Three identical rings stand on a fixed Ø4 axle in a pipette's counter, 6 mm apart. Each shows ten digits in turn; once per turn, the upper two each move the ring below by one digit. Between carries the ring below must stay locked.

Loose pinions do the carrying. They have eight leaves of module 0.65 and turn on a Ø1.5 pin, 9.1 mm from the axle's centre. Heights are from the ring's underside:
- The pinion that this ring drives reaches from -0.9 to 1.8 mm. Above 0.7 mm only every second leaf continues.
- The pinion that drives this ring begins at 5.1 mm, with all leaves.

Frame arms stand 8.4 mm from the centre on both sides. The digits are read through a window 6.6 mm wide. The counter is turned by hand, runs dry and is steamed at 121 °C. Yearly need is 150,000.

One digit is a tenth of a turn, or two teeth of a 20-tooth gear. So each ring has a 20-tooth gear on top and only two teeth underneath. Those two turn the pinion by two of its eight leaves, and the pinion moves the ring below by two teeth, 36°.

Above the two teeth, from 1 to 2 mm, runs a smooth rim of 6.93 mm radius. Two long leaves of the pinion straddle it, so the pinion can't turn until a notch in the rim comes round. The carry teeth end at the same radius and pass where the rim does.

The drum is 16 mm across, 0.35 mm clear of the pinion pin, and 3 mm high. Ten identical marks would show that the ring turns, but not which digit it has reached, so the drum carries the digits 0 to 9, 2.5 mm high and 36° apart. They are printed on the smooth drum after moulding, in white ink that withstands steam. The model shows the ink 0.02 mm thick, which leaves 0.33 mm to the pin; the mould leaves it out. Seen from above, the counter counts down as it turns clockwise, so the digits rise clockwise. The middle between 9 and 0 lies opposite the rim's notch, or the ring would carry at the wrong digit. The hub is 6 mm high and spaces the rings; the gear ends 0.1 mm lower and doesn't rub. A deep groove round the hub removes some of the thick plastic that would sink. The drum outside it is still 3.4 mm thick, against 1.2 mm at the hub, and the gear's root above leaves little room for a wider groove. So the drum's face can still sink: the mould must hold pressure until the drum has set, and the first rings must be checked for it.

PEI is moulded accurately and keeps its shape in steam.

The model, in build123d:

```python
"""Number ring."""

import math
from build123d import *

DRUM_R = 8
RING_PITCH = 6
DIGITS = ("45104", "51", "453201", "4532310", "42351", "542310", "540132", "451", "4510423", "324510")  # the strokes of 0 to 9
DIGIT_H, DIGIT_W, LINE_W, INK = 2.5, 1.6, 0.35, 0.02
MODULE = 0.65
RING_TEETH = 20
LAYER = 1
LOCK_R = 6.93
AXLE_D = 4
UP = (Align.CENTER, Align.CENTER, Align.MIN)


def turned(*points, axis=Axis.Z, mode=Mode.ADD):
    """Revolves (radius, height) points into the piece that is being built."""
    with BuildSketch(Plane.XZ if axis == Axis.Z else Plane.XY) as profile:
        Polygon(*points, align=None)
    return revolve(profile.sketch, axis, mode=mode)


def gear(teeth, phase, kept=None, module=MODULE, addendum=0.9, thinned=0.1):
    """The outline of an involute gear, with all its teeth or only those that are kept."""
    pitch = module * teeth / 2
    base, root, tip = pitch * math.cos(math.radians(20)), pitch - 1.2 * module, pitch + addendum * module
    involute = lambda r: math.tan(a := math.acos(min(base / r, 1))) - a
    half = lambda r: (math.pi / 2 - thinned / module) / teeth + involute(pitch) - involute(r)
    point = lambda r, side: (r * math.cos(half(r)), side * r * math.sin(half(r)))
    with BuildSketch() as tooth:
        with BuildLine():
            for side in (1, -1):
                ThreePointArc(point(base, side), point((base + tip) / 2, side), point(tip, side))
            Line(point(tip, 1), point(tip, -1))
            Polyline(point(base, 1), point(root - 0.2, 1), point(root - 0.2, -1), point(base, -1))
        make_face()
    with BuildSketch() as wheel:
        Circle(root)
        with Locations([Rot(Z=phase + 360 * k / teeth) for k in kept or range(teeth)]):
            add(tooth.sketch)
    return wheel.sketch


def digit(k):
    """A digit of printed ink, rooted in the drum. Its strokes join six points, numbered in pairs from the lower left."""
    points = [(x * (DIGIT_W - LINE_W) / 2, z * (DIGIT_H - LINE_W) / 2) for z in (-1, 0, 1) for x in (-1, 1)]
    path = [points[int(n)] for n in DIGITS[k]]
    with BuildPart() as ink:
        with BuildSketch(Plane.XZ.offset(DRUM_R - 0.5)):
            for (x, z), (to_x, to_z) in zip(path, path[1:]):
                with Locations(((x + to_x) / 2, (z + to_z) / 2)):
                    Rectangle(abs(to_x - x) + LINE_W, abs(to_z - z) + LINE_W)
        extrude(amount=1)
        Cylinder(DRUM_R + INK, RING_PITCH, mode=Mode.INTERSECT)
    return ink.part.moved(Pos(0, 0, (RING_PITCH + LAYER) / 2) * Rot(Z=-360 / len(DIGITS) * k))


def carry_layers():
    """Two carry teeth under a locking rim, whose notch is their gap. They end at the rim's radius, so they pass where it does."""
    step = 360 / RING_TEETH
    teeth = gear(RING_TEETH, 90 + step / 2, (0, 1))
    with BuildSketch() as carry:
        add(teeth)
        Circle(LOCK_R, mode=Mode.INTERSECT)
    with BuildSketch() as rim:
        Circle(LOCK_R)
        with Locations(Rot(Z=step)):
            Polygon((0, 0), (DRUM_R * math.tan(math.radians(step / 2)), DRUM_R), (-DRUM_R * math.tan(math.radians(step / 2)), DRUM_R), align=None, mode=Mode.SUBTRACT)
        add(carry.sketch)
    extrude(carry.sketch, LAYER)
    extrude(rim.sketch.moved(Pos(0, 0, LAYER)), LAYER)


# From below: carry teeth, locking rim, the drum, and the gear that the next pinion drives
with BuildPart() as ring:
    carry_layers()
    turned((0, 2 * LAYER), (DRUM_R, 2 * LAYER), (DRUM_R, RING_PITCH - LAYER), (0, RING_PITCH - LAYER))
    extrude(gear(RING_TEETH, 90 + 180 / RING_TEETH).moved(Pos(0, 0, RING_PITCH - LAYER)), LAYER - 0.1)
    Cylinder(4, RING_PITCH, align=UP)
    turned((3.3, 1.5), (4.5, 1.5), (4.6, RING_PITCH), (3.2, RING_PITCH), mode=Mode.SUBTRACT)
    Hole(AXLE_D / 2 + 0.05)
    for k in range(len(DIGITS)):  # printed, not moulded; they rise clockwise, and 9 and 0 meet opposite the notch
        add(digit(k))

result = ring.part
```
